- Decorative brick in the shape of a small gold bar, for the side walls of a cube toy.
- Sits on two studs, 8 mm apart, each 4.88 mm across and 1.75 mm high, on a flat wall.
- Bricks on the neighbouring studs may begin 4.1 mm from the axes of these two.
- It may stand up to 6 mm off the wall, because the toy has to fit a pocket.
- Hand force to pull it off: 1.5 to 3 N a stud. It must not drop off when the toy is carried.
- 100,000 a year, two on each toy.

Two studs and their neighbours leave a field of 8.2 × 16.2 mm. I fill it to 7.8 × 15.8 mm, which keeps 0.2 mm to a brick's limit on every side. At 3.3 mm high it takes just over half of the 6 mm allowed.

The bar shape comes from four sloping sides, which draw in 1 mm above a low rim, and two shallow dents in the top. The dents are 0.35 mm deep, so the hollow stops 2 mm up. That leaves 0.95 mm of roof under them and still clears the 1.75 mm studs.

Inside, lands stand in from the walls to 4.94 mm round each stud. Two beads a stud, on the long walls, close to 4.83 mm and do the gripping, and the 0.95 mm walls give a little. There is no land between the studs, where no wall backs it.

It is moulded in ABS with its parting line at the top of the foot groove. The beads are low enough to strip off the core.

The model, in FreeCAD:

```python
"""Ingot tile."""

import math

import FreeCAD as App
import Part
from FreeCAD import Vector

PITCH = 8
SOCKET_D = 4.94
GRIP_D, BEAD_Z, BEAD_RAMP, BEAD_ARC = 4.83, (0.3, 0.7), 0.25, 10  # beads at a socket's mouth
BRICK = 7.8
GROOVE = 0.3
EDGE = 0.15
BRICK_WALL = 0.95
LAND_W = 0.7
INGOT_H, INGOT_RIM, INGOT_BEVEL, INGOT_BLEND = 3.3, 0.9, 1, 0.2
DENT_W, DENT_L, DENT_PITCH, DENT_DEPTH = 4.8, 2.7, 8.8, 0.35

ORIGIN, Z_AXIS = Vector(0, 0, 0), Vector(0, 0, 1)


def box(width, length, height, z=0):
    """A box centred on the Z axis that stands on the level z."""
    return Part.makeBox(width, length, height, Vector(-width / 2, -length / 2, z))


def rectangle(width, length, z):
    x, y = width / 2, length / 2
    return Part.makePolygon([Vector(-x, -y, z), Vector(x, -y, z), Vector(x, y, z), Vector(-x, y, z), Vector(-x, -y, z)])


def rounded_rectangle(width, length, radius, centre):
    x, y = width / 2 - radius, length / 2 - radius
    arcs = [
        Part.makeCircle(radius, centre + Vector(cx, cy, 0), Z_AXIS, 90 * i, 90 * (i + 1))
        for i, (cx, cy) in enumerate([(x, y), (-x, y), (-x, -y), (x, -y)])
    ]
    edges = []
    for i, arc in enumerate(arcs):
        following = arcs[(i + 1) % 4]
        edges += [arc, Part.makeLine(arc.valueAt(arc.LastParameter), following.valueAt(following.FirstParameter))]
    return Part.Wire(edges)


def tapered_block(width, length, radius, centre, height, taper):
    """A rounded block that narrows from its centre's level along height, which may be negative."""
    inset = abs(height) * math.tan(math.radians(taper))
    start = rounded_rectangle(width, length, radius, centre)
    end = rounded_rectangle(width - 2 * inset, length - 2 * inset, radius - inset, centre + Vector(0, 0, height))
    return Part.makeLoft([start, end], True, True)


def beads(places, count=2, bore=SOCKET_D, arc=BEAD_ARC):
    """A stud is gripped only by these beads at the mouth of its socket, where the wall is thin and springs: it pulls off with 2 to 3 N.
    They stand 0.055 proud and strip off the mould's core."""
    low, high = BEAD_Z
    points = [
        Vector(bore / 2 + 0.03, 0, low - BEAD_RAMP),
        Vector(bore / 2 + 0.03, 0, high + BEAD_RAMP),
        Vector(GRIP_D / 2, 0, high),
        Vector(GRIP_D / 2, 0, low),
    ]
    bead = Part.Face(Part.makePolygon(points + points[:1])).revolve(ORIGIN, Z_AXIS, arc)
    bead.rotate(ORIGIN, Z_AXIS, -arc / 2)
    return [
        bead.rotated(ORIGIN, Z_AXIS, 360 * i / count).translated(Vector(x, y, 0))
        for x, y in places
        for i in range(count)
    ]


def lands(places, count):
    """Ribs that stand in from the wall of a hollow brick to the bore of its sockets."""
    rib_l = BRICK - SOCKET_D
    rib = Part.makeBox(rib_l, LAND_W, INGOT_H, Vector((SOCKET_D - rib_l) / 2, -LAND_W / 2, 0))
    ribs = [
        rib.rotated(ORIGIN, Z_AXIS, 360 * i / count).translated(Vector(x, y, 0))
        for x, y in places
        for i in range(count)
    ]
    bores = [Part.makeCylinder(SOCKET_D / 2, INGOT_H, Vector(x, y, 0)) for x, y in places]
    return ribs[0].multiFuse(ribs[1:]).cut(bores)


length = BRICK + PITCH
part = Part.makeLoft(
    [
        rectangle(BRICK, length, INGOT_RIM),
        rectangle(BRICK - 2 * INGOT_BEVEL, length - 2 * INGOT_BEVEL, INGOT_H),
    ],
    True,
    True,
)
part = part.fuse(box(BRICK, length, INGOT_RIM - GROOVE, GROOVE)).removeSplitter()
# the upright and sloping corners, and the rim of the top
blended = [e for e in part.Edges if e.BoundBox.ZLength > 0.1 or e.CenterOfMass.z > INGOT_H - 0.01]
part = part.makeFillet(INGOT_BLEND, blended)
part = part.fuse(box(BRICK - 2 * GROOVE, length - 2 * GROOVE, GROOVE)).removeSplitter()
dents = [
    tapered_block(DENT_W, DENT_L, 0.35, Vector(0, side * DENT_PITCH / 2, INGOT_H), -DENT_DEPTH, 35)
    for side in (-1, 1)
]
part = part.cut(dents)

# hollow, with lands on its four walls round two studs
sockets = [(0, side * PITCH / 2) for side in (-1, 1)]
hollow = tapered_block(
    BRICK - 2 * BRICK_WALL, length - 2 * BRICK_WALL, 1, ORIGIN, INGOT_H - DENT_DEPTH - BRICK_WALL, 10
)
hollow = hollow.cut(lands(sockets, 4).cut(box(2 * LAND_W, PITCH, INGOT_H)))
part = part.cut(hollow)
part = part.multiFuse(beads(sockets)).removeSplitter()
part = part.cut([Part.makeCone(SOCKET_D / 2 + EDGE, SOCKET_D / 2, EDGE, Vector(x, y, 0)) for x, y in sockets])

result = part.removeSplitter()
Part.show(result)
```
